The control lever of a bathroom tap has a small hole in its front, through which a service fitter reaches a set screw. This part closes the hole.

Requirements:
- Hole: 5.5 mm in diameter, through a wall 5 mm thick. The outer face is upright and curved to a 22 mm radius. The inner face bulges the other way to about the same radius, so the wall is only 4.6 mm thick at the hole's left and right edges.
- Behind the wall there is 7 mm of free depth before the next surface.
- Goes in by hand; comes out undamaged when prised.
- Stays in when the lever is knocked or wiped.
- Matches the bright metal round it; meets warm water and cleaners.
- No load beyond a fingertip.
- 30,000 a year.

The plug has to hold without a tool and still let go, so it is a snap fit. It is moulded in ABS, which is springy enough for small legs and can be chromed to match the lever.

A domed head of 7.5 mm covers the hole's edge by 1 mm all round. Two legs, each 2.4 mm wide, pass through the 5 mm wall. Their barbs stand 0.24 mm past the hole's edge on each side and catch behind it.

The barbs are ramped on both faces: the front ramp closes the legs on the way in, and the back ramp closes them again when the head is prised. The plug goes in with one leg above the other. There the wall has its full 5 mm, so the back ramp bears on the hole's inner edge and also pulls the head against the lever. With the legs side by side the barbs still catch, but the wall is thinner there and the head has up to 0.1 mm of play.

The legs end 6.8 mm deep, well within the free space. The head is hollowed by 0.3 mm from below, which leaves 1.5 mm of ABS at its centre.

The part in CadQuery (millimetres):

```python
"""Plug, drawn standing: the underside of its head is at z = 0, +z points out of the hole, and the legs lie at -x and +x."""

import math

import cadquery as cq

PLUG_D = 7.5
PLUG_HOLE = 5.5
PLUG_PAD = 5
PLUG_LEG = 2.4
PLUG_BARB = 0.3
CAP_D = 18


def snap_leg(r, catch, barb, thick):
    """(radius, z) corners of a leg whose barb is ramped both ways, so that it can be prised out."""
    return [(r, 0), (r, catch), (r + barb, catch - barb), (r + barb, catch - barb - 0.3), (r - 0.2, catch - 2), (r - thick, catch - 2)]


def leg_waste(width):
    """Leaves two snap legs of a skirt."""
    foot = width / 2 - 10 * math.tan(math.radians(1.5))
    return (
        cq.Workplane("YZ")
        .polyline([(width / 2, 0), (CAP_D, 0), (CAP_D, -10), (foot, -10)])
        .close()
        .extrude(CAP_D, both=True)
        .mirror("XZ", union=True)
    )


r = PLUG_HOLE / 2 - 0.06
result = (
    cq.Workplane("XZ")
    .spline([(0, 1.8), (PLUG_D / 2, 0)], tangents=[(1, 0), (0.15, -1)])
    .polyline(
        [*snap_leg(r, 0.2 - PLUG_PAD, PLUG_BARB, 0.92), (r - 1.05, 0.3), (0, 0.3)],
        includeCurrent=True,
    )
    .close()
    .revolve(360, (0, 0), (0, 1))
    .cut(leg_waste(PLUG_LEG))
)
```
